A rover's suspension arm is a folded aluminium channel, open underneath. This part closes it. Distances run along the arm from its main axle.

1. The channel's side walls are 3 mm thick and 54 mm apart inside; the part is joined to both.
2. A 46 mm hub crosses the channel at 0.
3. A bogie leg swings round a pin at 203 mm, so the last 40 mm before the pin stay free.
4. When the suspension folds, a neighbouring arm lands on the walls' lower edges. The part must lie inside those edges.
5. Wheels that scrub sideways twist the arm with up to 45 Nm. The open channel is about 170 mm round its section.
6. Outdoor use in grit; two a year.

Twist is the reason for this plate. The open channel would see about 3 × 45,000 / (170 × 3²) = 88 MPa. Closed to a box of roughly 57 × 54 mm, the same walls see about 2.5 MPa away from the holes.

It is a flat laser-cut piece of 3 mm 5052-H32, the same alloy and thickness as the walls it is welded to. At 53.7 mm wide it drops between them with 0.15 mm a side, and can be set in below their edges.

It runs from 56 to 158 mm, which clears the hub and ends 44 mm before the pin. Two 26 mm holes lie on its centre line, away from the welds.

CAD program (build123d, mm):

```python
"""Rear belly plate."""

from math import asin, cos, degrees, hypot, radians, sin
from build123d import *

TYRE_D = 246
LEG_ANGLE = 45
MAIN_Z = 410
PIVOT_UP = (MAIN_Z - TYRE_D / 2) * sin(radians(LEG_ANGLE))  # each arm stands square to its leg
REAR_W = 60
FORK_T = 3
LOBE_R, TIP_R, WEB_RISE = 32, 18, 7
SCISSOR_SHUT = 40
FORK_DEPTH = 44
BELLY_INSET = 3
WEB_HOLE_D = 26
DOWN = (Align.CENTER, Align.CENTER, Align.MAX)


def polar(r, angle):
    return r * cos(radians(angle)), r * sin(radians(angle))


def spread(a, b, count):
    return [a + (b - a) * k / (count - 1) for k in range(count)]


def top(z):
    return Plane.XY.offset(z)


def outline(points, plane=Plane.XY, radius=0):
    """A polygon with rounded corners."""
    twice_area = sum(a[0] * b[1] - a[1] * b[0] for a, b in zip(points, [*points[1:], points[0]]))
    with BuildSketch(plane) as sketch:
        Polygon(*(points if twice_area > 0 else points[::-1]), align=None)
        if radius:
            fillet(sketch.vertices(), radius)
    return sketch.sketch


def pierce(face, spots, d, depth):
    """Holes that are cut or printed with the outline, into a face."""
    with Locations(*[face.location * Pos(*spot) for spot in spots]):
        Cylinder(d / 2, depth, align=DOWN, mode=Mode.SUBTRACT)


BOGIE_PIVOT = Vector(0, *polar(PIVOT_UP, LEG_ANGLE)) + Vector(0, 0, TYRE_D / 2)
ARM_L = hypot(BOGIE_PIVOT.Y, MAIN_Z - BOGIE_PIVOT.Z)
ARM_TAPER = degrees(asin((LOBE_R - TIP_R) / ARM_L))
ARM_TIP = (ARM_L * cos(radians(ARM_TAPER)), TIP_R + WEB_RISE)
SHUT_ANGLE = radians(2 * (90 - LEG_ANGLE + ARM_TAPER) - SCISSOR_SHUT)
BELLY_START = (LOBE_R + (LOBE_R - BELLY_INSET) * cos(SHUT_ANGLE)) / sin(SHUT_ANGLE)
width = REAR_W

half, end = width / 2 - FORK_T - 0.15, ARM_TIP[0] - FORK_DEPTH
with BuildPart() as part:
    extrude(outline([(BELLY_START, -half), (end, -half), (end, half), (BELLY_START, half)]), FORK_T)
    pierce(top(FORK_T), [(x, 0) for x in spread(BELLY_START + 28, end - 28, 2)], WEB_HOLE_D, FORK_T)

result = part.part
```
